The condenser of a small R134a circuit must give off about 385 W to room air: 225 W taken from the bath plus 160 W from the compressor. This part is its air-side surface.

Eight horizontal runs of copper tube, 8 mm outside, cross the condenser in one vertical row. They are 25 mm apart, the lowest 19 mm above the floor of the housing. They slide in from one side and are then expanded to grip.

The housing's end plates stand 130.6 mm apart inside, and its roof is 207.8 mm above its floor. A dust filter lies against the front of this part, 19 mm ahead of the tubes' centre line. Behind, a fan draws up to 160 m³/h. On average the refrigerant is 20 K or more warmer than the air passing through. Fine dust gets past the filter. Plan for 1,500 a year.

Bare tube has far too little surface for 385 W in moving air, so I stack 47 thin plates across the eight runs. Each is 38 × 200 mm. Less the tube holes, both faces add up to 0.67 m².

At a mean difference of 20 K that surface needs 385 / (0.67 × 20) = 29 W/m²K. Laminar flow in the 2.65 mm gaps gives about 7.5 × 0.026 / 0.0053 = 37, an estimate to be tested. But plates this thin are cooler away from the tubes and work at about 0.7 of that, or 26 W/m²K: as drawn they give off about 350 W at 20 K, 10% short. Closer plates would add surface but hold the fine dust sooner. Some of that must be accepted: before the part is made, the pitch has to come down to 2.5 mm, with 52 plates in a stack 128 mm long. Their 2.35 mm gaps give 41.5, of which about 0.67 counts, and 0.745 × 27.8 × 20 = 414 W.

The plates are stamped from 0.15 mm 3003-H14 strip, soft enough to draw a collar round each hole. The collars touch the next plate and set the 2.8 mm pitch without spacers, and they give the expanded tube a wall to grip. The stack is 129 mm long and fits between the end plates.

A height of 200 mm gives every tube 25 mm of plate, 12.5 above and 12.5 below.

The part in CadQuery (millimetres):

```python
"""Fin pack, laid down: Y is up, with y = 0 at 106.5 mm above the housing's floor; Z runs along the tubes from the first plate."""

import cadquery as cq

COIL_D = 8
FIN_T = 0.15
FIN_PITCH = 2.8
FINS = 47
FIN_W = 38
FIN_H = 200
ROWS = 8
ROW_PITCH = 25

fins = (
    cq.Workplane("XZ", origin=(0, FIN_H / 2, 0))
    .pushPoints([(0, k * FIN_PITCH + FIN_T / 2) for k in range(FINS)])
    .rect(FIN_W, FIN_T)
    .extrude(FIN_H)
)

rows = cq.Workplane("XY").rarray(ROW_PITCH, ROW_PITCH, 1, ROWS)

# the collars, in which the tubes are expanded
collars = rows.circle(COIL_D / 2 + FIN_T).extrude((FINS - 1) * FIN_PITCH)
bores = rows.circle(COIL_D / 2).extrude(FINS * FIN_PITCH)

pack = fins.union(collars).cut(bores)

result = pack
```
